This gear takes the motor's power into the speed gearbox of a milling machine. It sits on the input shaft, which turns at 1450 rpm in either direction, and it never leaves mesh.

- Shaft: six straight splines, 28 x 34 mm, 7 mm wide (ISO 14). The gear stays in one place on it.
- Mate: a 54-tooth wheel, module 3, 20° pressure angle. The two axes are 126 mm apart.
- Room along the shaft: 40 mm, counted forward from the face of the rear ball bearing. Whatever holds the gear must fit in there too.
- Load: 49 N m from the 7.5 kW motor. Count on 100 N m when the cutter stalls, as nothing in the drive slips.
- Surroundings: closed gearbox, pumped and splashed oil.

We need 300 a year.

The centre distance settles the tooth number: 2 x 126 / 3 - 54 = 30 teeth, on a 90 mm pitch circle.

I make the gear 24 mm wide. At a stall the teeth carry 100 / 0.045 = 2.2 kN, and their roots 2200 / (24 x 3 x 0.36), about 85 MPa. Strength is therefore not the hard part. Wear is: these teeth run whenever the motor does, at 6.8 m/s on the pitch circle. So I choose 20MnCr5, hobbed and then case-hardened, which gives hard flanks on a tough core.

The bore is broached to the shaft's six splines. Straight teeth give no end thrust, so a circlip on each side is enough to hold the gear, and it needs no hub or shoulder. With its clips it takes up 27 mm of the 40 mm.

The teeth end square. Lead-in chamfers would only help a gear that is shifted into mesh.

The part in CadQuery (millimetres):

```python
"""Input pinion."""

from math import acos, asin, cos, degrees, pi, radians, sin, tan
import cadquery as cq


def polar(r, angle):
    return (r * cos(radians(angle)), r * sin(radians(angle)))


def spline_section(size):
    """The bore of a hub with straight-sided splines: size is (count, minor, major, width)."""
    count, minor, major, width = size
    inner, outer = degrees(asin(width / minor)), degrees(asin(width / major))
    step = 360 / count
    section = cq.Workplane("XY").moveTo(*polar(minor / 2, -inner))
    for k in range(count):
        mid = k * step
        section = (
            section.lineTo(*polar(major / 2, mid - outer))
            .threePointArc(polar(major / 2, mid), polar(major / 2, mid + outer))
            .lineTo(*polar(minor / 2, mid + inner))
            .threePointArc(polar(minor / 2, mid + step / 2), polar(minor / 2, mid + step - inner))
        )
    return section.close()


def half_tooth(module, teeth, r):
    """Half the angle that an involute tooth of 20 degrees takes at radius r, in degrees."""
    base = module * teeth / 2 * cos(radians(20))
    involute = lambda a: tan(a) - a
    return degrees((pi / 2 - BACKLASH) / teeth + involute(radians(20)) - involute(acos(min(1, base / r))))


def tooth_edges(module, teeth, mid):
    """One involute tooth with the hob's root fillets, and the floor of the gap after it."""
    pitch, gap = module * teeth / 2, 180 / teeth
    root, tip = pitch - 1.25 * module, pitch + module
    land = gap - degrees(0.1 * module / root)
    rise, fall = (
        [polar(r, mid + side * half_tooth(module, teeth, r)) for r in (root + (0.38 + 3 / teeth) * module, pitch, tip)]
        for side in (-1, 1)
    )
    return [
        cq.Edge.makeTangentArc(polar(root, mid - land), polar(1, mid - land + 90), rise[0]),
        cq.Edge.makeThreePointArc(*rise),
        cq.Edge.makeThreePointArc(rise[2], polar(tip, mid), fall[2]),
        cq.Edge.makeThreePointArc(*fall[::-1]),
        cq.Edge.makeTangentArc(polar(root, mid + land), polar(1, mid + land - 90), fall[0]),
        cq.Edge.makeThreePointArc(*(polar(root, mid + angle) for angle in (land, gap, 2 * gap - land))),
    ]


def gear_section(module, teeth, phase=0):
    """One of the teeth points to the angle phase."""
    edges = [edge for k in range(teeth) for edge in tooth_edges(module, teeth, phase + 360 * k / teeth)]
    return cq.Workplane("XY").add(cq.Wire.assembleEdges(edges)).toPending()


BACKLASH = 0.05  # off each tooth, in modules
SPLINE_34 = (6, 28, 34, 7)
INPUT_PAIR = (30, 54)  # module 3
GEAR_WIDTH = 24
module = 3
teeth = INPUT_PAIR[0]
width = GEAR_WIDTH
bore = SPLINE_34
phase = 0

gear = gear_section(module, teeth, phase).extrude(width)
result = gear.cut(spline_section(bore).extrude(width))
```
